Between a gripper's piston rod and its wedge, this part passes on up to 485 N of push, or 757 N where piston and spring are turned round so that the spring opens the jaws, while letting the wedge be turned by hand about the rod's axis. The pull back, up to 757 N, goes from the wedge through a washer and a screw to the rod. From the rod's front end as datum, the wedge has a 10.4 mm bore up to 5 mm ahead and an 8 mm bore from there to 24.5 mm; it needs 0.1 mm of end play and 0.2 mm of float across, so that no side load reaches the rod. An M4 screw along the axis, tightened to 3 N m, draws a washer, this part and the 9.96 mm rod together, and a loose ring, 6.98 mm across and 5.5 mm long, sits 3 mm deep in the rod to line the two up.

A collar and a shank do the work. The collar is 10 mm across and 5 mm long; it fills the space from the rod to the step in the wedge and pushes there. The shank is 7.8 mm, which gives the 0.2 mm of float. It is 19.6 mm long against the wedge's 19.5 mm, so the screw can be tightened fully and the wedge keeps its 0.1 mm of end play.

I turn it from 42CrMo4, because the collar bears on a narrow ring of about 14 mm²: 757 N gives some 53 MPa. The screw's 3.75 kN or so squeezes the hollow shank to about 118 MPa.

A 4.5 mm hole clears the screw. The 7 mm seat in the collar is 3 mm deep, so the ring has 0.5 mm to spare and never holds the faces apart.

CAD program (CadQuery, mm):

```python
"""Centring bush. The wedge turns on its shank, between the collar and the thrust washer."""

import cadquery as cq

BREAK = 0.3
FINE_BREAK = 0.2
M4_CLEAR = 4.5
STROKE = 12  # of the piston
BODY_L = 68
NECK_L = 40
REAR_X = -BODY_L - NECK_L
BRIDGE_T = 8
WINDOW_X0 = REAR_X + BRIDGE_T
ROD_L = 55
PISTON_HUB = 10
PISTON_SEAT = 3
PISTON_X = WINDOW_X0 + ROD_L - PISTON_SEAT
ROD_END_X = PISTON_X + PISTON_HUB - PISTON_SEAT + ROD_L
FORK_X = 25
LINER_L = 9
LINER_X = FORK_X - LINER_L
JAW_X = 25.5
WEDGE_X = JAW_X
WEDGE_L = 13
TAIL_X = LINER_X - STROKE
WEDGE_BORE = 8
TAIL_BORE_DEPTH = 15
COLLAR_X = TAIL_X + TAIL_BORE_DEPTH
RING_SEAT_D = 7
RING_SEAT_DEPTH = 3
END_PLAY, SIDE_FLOAT = 0.1, 0.2  # of the wedge on its bush: the rod only pushes and pulls, and the head guides
WASHER_X = WEDGE_X + WEDGE_L + END_PLAY
COLLAR_D, COLLAR_L = 10, COLLAR_X - ROD_END_X
SHANK_D, SHANK_L = WEDGE_BORE - SIDE_FLOAT, WASHER_X - COLLAR_X

bush = (
    cq.Workplane("XY")
    .circle(COLLAR_D / 2)
    .extrude(COLLAR_L)
    .edges("%CIRCLE")
    .chamfer(FINE_BREAK)
    .faces(">Z")
    .workplane()
    .circle(SHANK_D / 2)
    .extrude(SHANK_L)
    .faces(">Z")
    .edges()
    .chamfer(BREAK)
    .faces("<Z")
    .workplane()
    .cboreHole(M4_CLEAR, RING_SEAT_D, RING_SEAT_DEPTH)
    .faces("<Z")
    .edges(cq.selectors.RadiusNthSelector(0))
    .chamfer(FINE_BREAK)
)

result = bush
```
